- Four of these carry the lifting beams of a pallet robot. Each stands over one lead screw and passes the load down to its nut.
- Datum: screw axis, and the top of the 12 mm steel nut plate below.
- The nut's body, 40 mm in diameter, rises 28 mm above that plate. With the lift down, the 24 mm screw reaches 161 mm above it.
- Above: the flat underside of a steel beam tube, 80 mm wide, at 175 mm.
- A 50 x 25 mm steel cross tube meets the inward side at the foot.
- Room: 127 mm across, inside a sheet shroud.
- Load: 6 kN down, with 0.3 kN sideways when the robot stops.
- Cable mounts for 6.5 mm holes go on the inward side, 60 and 110 mm up. Left and right posts should be the same piece.
- 400 a year, all joined to steel neighbours.

The screw rises through the middle of this part, so it must be hollow. Square tube gives that with a single saw cut, and flat sides for the cross tube.

I take 80 x 80 x 3 mm. Its sides line up with the 80 mm beam tube above, so the welds run along flush faces, and the 74 mm inside clears the 40 mm nut by 17 mm. Stress does not decide the wall: 6 kN on about 900 mm² is 7 MPa. The 3 mm is there for sound welds at both ends and a stiff leg when the load pushes sideways. S235 is enough and welds readily.

The length is 175 mm, square at both ends, because the four posts together set the beams level.

The two 6.5 mm holes go through both walls. Whichever side of the robot a post is welded on, it has holes facing inward.

CAD program (FreeCAD, mm):

```python
"""Post."""

import FreeCAD as App
import Part
from FreeCAD import Vector

BEAM_TOP = 400
CAP_T = 5
NUT_PLATE_Z = 160
NUT_PLATE_T = 12
POST = (80, 80, 3)
BEAM_TUBE = (80, 40, 2)
CAP_PAD = (70, 104, 8)
MOUNT_HOLE = 6.5
POST_MOUNTS = (60, 110)

TUBE_TOP = BEAM_TOP - CAP_T - CAP_PAD[2]
POST_Z = NUT_PLATE_Z + NUT_PLATE_T
POST_L = TUBE_TOP - BEAM_TUBE[1] - POST_Z


def rounded_bar(w, h, r, length):
    bar = Part.makeBox(w, h, length, Vector(-w / 2, -h / 2, 0))
    corners = [e for e in bar.Edges if e.BoundBox.ZLength > length / 2]
    return bar.makeFillet(r, corners)


def box_tube(size, length):
    w, h, wall = size
    outer = rounded_bar(w, h, 2 * wall, length)
    inner = rounded_bar(w - 2 * wall, h - 2 * wall, wall, length)
    return outer.cut(inner)


tube = box_tube(POST, POST_L)
for z in POST_MOUNTS:
    tube = tube.cut(Part.makeCylinder(MOUNT_HOLE / 2, POST[0], Vector(-POST[0] / 2, 0, z), Vector(1, 0, 0)))

result = tube
Part.show(result)
```
